The gearmotor that turns a conveyor's rollers hangs under the bed, standing on this part between four posts. A fitter takes motor and part down together from below.

- Datum: the common centre of both bolt patterns.
- Gearmotor: 25 kg. Its foot measures 140 × 145 mm and has M8 threads at 110 × 110 mm, open downward.
- Posts: 30 × 40 mm bars with an M12 thread in each lower end, at 100 mm across the bed and 200 mm along it. Their 40 mm side lies along the bed.
- The motor's foot and the posts' ends stand on the same level.
- Peak torque on the output shaft, which lies across the bed: 95 N·m.
- Surroundings: dust, some wash water.
- 120 a year.

Foot and posts end at the same level, so one flat plate serves both, with all eight bolts put in from below. It needs no fold or weld.

The plate is 146 × 250 mm. It covers the posts' outline of 130 × 240 mm with a small margin and gives the foot its full bearing. It is laser-cut from 8 mm S235 and painted.

The peak torque acts about an axis across the bed, so the posts take it as a couple over 200 mm: 95 / 0.2 = 475 N, half on each post of a pair. The foot fills most of the space between the posts, so little of the plate spans free.

The post holes are 13.5 mm and the motor holes 9 mm, ordinary clearance for M12 and M8. That takes up the posts' welding error without slots. The corners are rounded to 10 mm.

The part in build123d (millimetres):

```python
"""Cradle plate."""

from build123d import *

PLATE_R = 10
HEAVY_T = 8
CLEAR = {4: 4.5, 5: 5.5, 8: 9, 10: 11, 12: 13.5, 16: 17.5, 20: 22}  # clearance holes
ROLL_MID = -96
ROLL_FEET = [(ROLL_MID + x, y) for x in (-55, 55) for y in (-55, 55)]
CRADLE_L, CRADLE_W = 250, 146
HANGER_X = 50
HANGER_Y = 100

with BuildPart() as plate:
    with BuildSketch():
        RectangleRounded(CRADLE_W, CRADLE_L, PLATE_R)
        with GridLocations(2 * HANGER_X, 2 * HANGER_Y, 2, 2):
            Circle(CLEAR[12] / 2, mode=Mode.SUBTRACT)
        with Locations(*[(x - ROLL_MID, y) for x, y in ROLL_FEET]):
            Circle(CLEAR[8] / 2, mode=Mode.SUBTRACT)
    extrude(amount=HEAVY_T)

result = plate.part
```
